The drawer at the rear of a robot vacuum (100,000 a year) holds dust and mop water side by side: at least 140 ml and 110 ml, 250 g together. From the robot's axis and the floor, its bay runs from 85.2 mm right to 50.2 mm left and from 12 to 71.5 mm up; the rear follows the body's 147 mm radius and covers a doorway 170.6 mm wide. Its front face, 66 mm rearward, meets the dust inlet (25 mm right to 34 mm left, 23 to 38 mm up), the fan's duct (18 to 42.5 mm left, 55 to 64.5 mm up) and a soft water socket with a 4.4 mm lip at 62 mm right, 60 mm up. A top is welded on at 67.5 mm, and a filter hangs from it down to 45 mm. A lid over the filter snaps to the drawer by two hooks 10 mm wide, one at the front face and one behind the dust chamber, which catch 61 mm up. Dust drops through a hinged door below while the water stays level; a suction station may also draw it out from the rear. A sprung catch at the rear middle holds the drawer. Suction reaches 8 kPa.

Both chambers open upward in one PC-ABS moulding, so a single core forms them and the welded top closes them. One wall, 1.6 mm thick at its top, divides them. The tank gives about 40 × 61 × 53 mm = 130 ml. The dust chamber gives about 160 ml, since it also reaches behind the filter.

The dust floor has a hole of 78 × 47.8 mm, with a recess below for the door and its seal. A bar moulded across a slot at the rear holds the door's hook. Beside it, under the catch, a pocket takes a fingertip, both to pull the drawer and to free the door.

The catch slides in its own shaft, with a peg for its spring and two ribs as its stop. A second shaft leads from the dust chamber to the rear for the station.

The water nipple is 5 mm thick and 6.5 mm long. It points forward, so pushing the drawer home also connects the water. Openings in front and rear faces need one straight slide each.

The part in FreeCAD (millimetres):

```python
"""Bin."""

import math

import FreeCAD as App
import Part
from FreeCAD import Vector

WALL = 2.0
SIDES = (1, -1)  # left, right
SEAM_Z = 20
REAR_R = 147
REAR_TOP_R = 146.2
BIN_X, BIN_Y, BIN_Z, BIN_TOP, FASCIA_X, TANK_X = (-85, 50), 66, 12.2, 67.5, 85, -42
INLET, AIR_OUT, PORT = (-25, 34, 23, 38), (18, 42.5, 55, 64.5), (18, 36, 18.3, 34)
NIPPLE = (-62, 60)
LID_CATCH_Z = 61
LID_LEG_W = 10
DUST_FLOOR = 18
DUST_HOLE = (-35.5, 42.5, 74.8, 122.6)
DUST_DOOR = (-40.4, 47.4, 71, 127.4)
DUST_SEAT = 15.4
DUST_HINGE = (67.6, 14.5)
DUST_HINGE_X = (-28, 35)
DUST_PIN_D = 2.2
LATCH_SLOT, LATCH_BAR, GRIP, GRIP_LIP, GRIP_ROOF = (-12.2, 12.2, 129.5, 133.8), (132.1, 133.4, 19.5, 22.5), (-11.9, 11.9, 129.8, 144.6), 23.5, 28.4
SHAFT, PORT_WALL_Y, CATCH_Z, CATCH_TRAVEL, CATCH_SEAT = (-12.2, 12.2, 135.5, 143.7), 129.8, 45, 2.2, 30


def lean(height, draft=0.5):
    """How far a drafted side leans in over a height."""
    return height * math.tan(math.radians(draft))


def block(x0, x1, y0, y1, z0, z1):
    return Part.makeBox(x1 - x0, y1 - y0, z1 - z0, Vector(x0, y0, z0))


def rounded(solid, r, along):
    """A block with its edges along one direction rounded."""
    edges = [e for e in solid.Edges if abs(e.tangentAt(e.FirstParameter).dot(along)) > 0.9]
    return solid.makeFillet(r, edges)


def drafted(x0, x1, y0, y1, start, end):
    """An upright block from start to end, its sides leaning in by the draft."""
    by = lean(abs(end - start))
    low, high = (0, by) if end > start else (by, 0)
    wedge = Part.makeWedge(
        x0 + low, min(start, end), -y1 + low, -y1 + high, x0 + high,
        x1 - low, max(start, end), -y0 - low, -y0 - high, x1 - high,
    )
    return wedge.rotated(Vector(0, 0, 0), Vector(1, 0, 0), 90)


def post(x, y, width, depth, z0, z1, r0, r1):
    """A wall corner at (x, y) that runs width and depth from there, grown all round by r0 at z0 and r1 at z1."""
    sx, sy = int(math.copysign(1, width)), int(math.copysign(1, depth))
    across = Part.Face(Part.makePolygon([
        Vector(x, y - sy * r0, z0), Vector(x, y + depth, z0),
        Vector(x, y + depth, z1), Vector(x, y - sy * r1, z1), Vector(x, y - sy * r0, z0),
    ])).extrude(Vector(width, 0, 0))
    along = Part.Face(Part.makePolygon([
        Vector(x - sx * r0, y, z0), Vector(x + width, y, z0),
        Vector(x + width, y, z1), Vector(x - sx * r1, y, z1), Vector(x - sx * r0, y, z0),
    ])).extrude(Vector(0, depth, 0))
    turn = {(1, 1): 180, (-1, 1): 270, (-1, -1): 0, (1, -1): 90}[(sx, sy)]
    corner = Part.makeCone(r0, r1, z1 - z0, Vector(x, y, z0), Vector(0, 0, 1), 90)
    corner = corner.rotated(Vector(x, y, z0), Vector(0, 0, 1), turn)
    return across.fuse([along, corner]).removeSplitter()


def rear_skin(depth):
    slope = (REAR_R - REAR_TOP_R) / (72.5 - SEAM_Z)
    return Part.makeCone(REAR_R + slope * SEAM_Z - depth, REAR_R - slope * (80 - SEAM_Z) - depth, 80)


def fascia(z0, z1):
    return block(BIN_X[1] - 1, FASCIA_X, 100, 150, z0, z1).cut(rear_skin(WALL))


def bin_rooms():
    """Tank, dust chamber, catch shaft and port shaft."""
    floor, front = BIN_Z + WALL, BIN_Y + 1.7
    inside = Part.makeCone(144.5 - lean(BIN_TOP), 144.5 + lean(80 - BIN_TOP), 80)
    tank = drafted(BIN_X[0] + 1.8, TANK_X - 0.8, front, 150, BIN_TOP, floor).common(inside)
    dust = drafted(TANK_X + 0.8, BIN_X[1] - 1.8, front, 150, BIN_TOP, DUST_FLOOR).common(inside)
    dust = dust.cut(post(SHAFT[0] - 1.7, PORT_WALL_Y - 1.6, 70, 25, DUST_FLOOR, BIN_TOP, lean(BIN_TOP - DUST_FLOOR), 0))
    shaft = drafted(*SHAFT, BIN_TOP, CATCH_SEAT)
    port = drafted(SHAFT[1] + 1.7, BIN_X[1] - 1.8, PORT_WALL_Y, 150, BIN_TOP, floor).common(inside)
    return [tank, dust, shaft, port]


def door_seats():
    """Seats for the dust door's pins, which snap in from the front."""
    y, z = DUST_HINGE
    r, half = DUST_PIN_D / 2 + 0.1, DUST_PIN_D / 2 - 0.1
    neck = y - math.sqrt(r**2 - half**2)
    seats = []
    for x in DUST_HINGE_X:
        x0 = x - 3.4
        low, high = Vector(x0, neck, z - half), Vector(x0, neck, z + half)
        front_low, front_high = Vector(x0, BIN_Y - 1, z - half), Vector(x0, BIN_Y - 1, z + half)
        outline = Part.Wire([
            Part.LineSegment(front_low, low).toShape(),
            Part.Arc(low, Vector(x0, y + r, z), high).toShape(),
            Part.LineSegment(high, front_high).toShape(),
            Part.LineSegment(front_high, front_low).toShape(),
        ])
        seats.append(Part.Face(outline).extrude(Vector(6.8, 0, 0)))
    return seats


def under_bin():
    """The recess of the dust door with the notches for its arms, and the pocket in which a finger pulls the bin or frees the door."""
    gap, by = 0.45, lean(DUST_SEAT - BIN_Z)
    wall_x, wall_y = SHAFT[0] - 1.7, PORT_WALL_Y - 1.6
    middle = wall_x + 1  # within the wall between the dust chamber and the finger pocket
    recess = drafted(TANK_X + 0.8 + gap, BIN_X[1] - 1.8 - gap, BIN_Y + 1.7 + gap, 150, BIN_Z, DUST_SEAT)
    rear = block(-60, middle, 100, 155, BIN_Z, DUST_SEAT).cut(
        Part.makeCone(144.5 - gap, 144.5 - gap - by, DUST_SEAT - BIN_Z, Vector(0, 0, BIN_Z))
    )
    walls = [
        rear,
        block(middle, 60, GRIP[2] + 1, 155, BIN_Z, DUST_SEAT),
        post(wall_x, wall_y, middle - wall_x, 25, BIN_Z, DUST_SEAT, gap, gap + by),
        post(GRIP[0], wall_y - gap, middle - GRIP[0], 25, BIN_Z, DUST_SEAT, 0, by),
        post(GRIP[1], wall_y - gap, 40, 25, BIN_Z, DUST_SEAT, 0, by),
    ]
    lugs = [post(x + 3 * s, DUST_HINGE[0] + 2, -3 * s, -4, BIN_Z, DUST_SEAT, 0, by) for x in DUST_HINGE_X for s in SIDES]
    for solid in walls + lugs:
        recess = recess.cut(solid)
    notches = [
        drafted(min(x + 3 * s, x + 6.2 * s), max(x + 3 * s, x + 6.2 * s), BIN_Y - 1, DUST_DOOR[2] - 0.5, BIN_Z, DUST_HINGE[1] + 2)
        for x in DUST_HINGE_X for s in SIDES
    ]
    return [recess] + notches + [drafted(*GRIP, BIN_Z, GRIP_ROOF)]


def bin_front_holes():
    y0, y1 = BIN_Y - 8, BIN_Y + 3
    inlet = rounded(block(INLET[0], INLET[1], y0, y1, INLET[2], INLET[3]), 2, Vector(0, 1, 0))
    air_out = rounded(block(AIR_OUT[0], AIR_OUT[1], y0, y1, AIR_OUT[2], AIR_OUT[3]), 1, Vector(0, 1, 0))
    nipple = Part.makeCylinder(1.4, y1 - y0, Vector(NIPPLE[0], y0, NIPPLE[1]), Vector(0, 1, 0))
    return [inlet, air_out, nipple] + door_seats()


def bin_rear_holes():
    """The port through which a station empties the bin, the window before it, the thumb hole of the catch, the eye for the lid's hook and the mouth of the finger pocket."""
    port = rounded(block(PORT[0], PORT[1], PORT_WALL_Y - 3, 150, PORT[2], PORT[3]), 2, Vector(0, 1, 0))
    window = block(PORT[0] - 3, PORT[1] + 3, PORT_WALL_Y + 2, 150, BIN_Z + WALL, PORT[3] + 7)
    thumb = rounded(block(-10, 10, SHAFT[3] - 1, 150, CATCH_Z + 2, BIN_TOP - 5), 2, Vector(0, 1, 0))
    eye = block(-LID_LEG_W / 2 - 0.5, LID_LEG_W / 2 + 0.5, LATCH_SLOT[3] - 1, 150, LID_CATCH_Z - 4, LID_CATCH_Z)
    mouth = block(GRIP[0] + 0.3, GRIP[1] - 0.3, GRIP[3] - 1, 150, BIN_Z, GRIP_LIP)
    return [port, window, thumb, eye, mouth]


mid = (SHAFT[2] + SHAFT[3]) / 2

box = drafted(*BIN_X, BIN_Y - 2, 152, BIN_TOP, BIN_Z)
box = box.common(block(-100, 100, BIN_Y, 160, 0, 80))
box = box.fuse(fascia(BIN_Z, BIN_TOP)).common(rear_skin(0)).removeSplitter()

for room in bin_rooms() + [drafted(*LATCH_SLOT, BIN_TOP, LATCH_BAR[3])]:
    box = box.cut(room)
for solid in under_bin():
    box = box.cut(solid)
box = box.cut(rounded(block(*DUST_HOLE, DUST_SEAT, DUST_FLOOR), 3, Vector(0, 0, 1)))
box = box.removeSplitter()

pads = [block(SHAFT[0], SHAFT[1], *LATCH_BAR)]  # the door's hook catches over this bar
pads += [drafted(x - 0.8, x + 0.8, SHAFT[2], SHAFT[3], CATCH_SEAT, CATCH_Z - CATCH_TRAVEL) for x in (-8, 8)]  # the catch's stop
pads.append(Part.makeCone(1.85, 1.85 - lean(4, 2), 4, Vector(0, mid, CATCH_SEAT)))
pads.append(Part.makeCone(2.5, 2.5 - lean(6.5, 1), 6.5, Vector(NIPPLE[0], BIN_Y, NIPPLE[1]), Vector(0, -1, 0)))
pads.append(block(-LID_LEG_W / 2, LID_LEG_W / 2, BIN_Y - 0.7, BIN_Y, LID_CATCH_Z, LID_CATCH_Z + 1.6))  # the lid's front hook catches under this bead
for solid in pads:
    box = box.fuse(solid)
box = box.removeSplitter()

for hole in bin_front_holes() + bin_rear_holes():
    box = box.cut(hole)

result = box.removeSplitter()
Part.show(result)
```
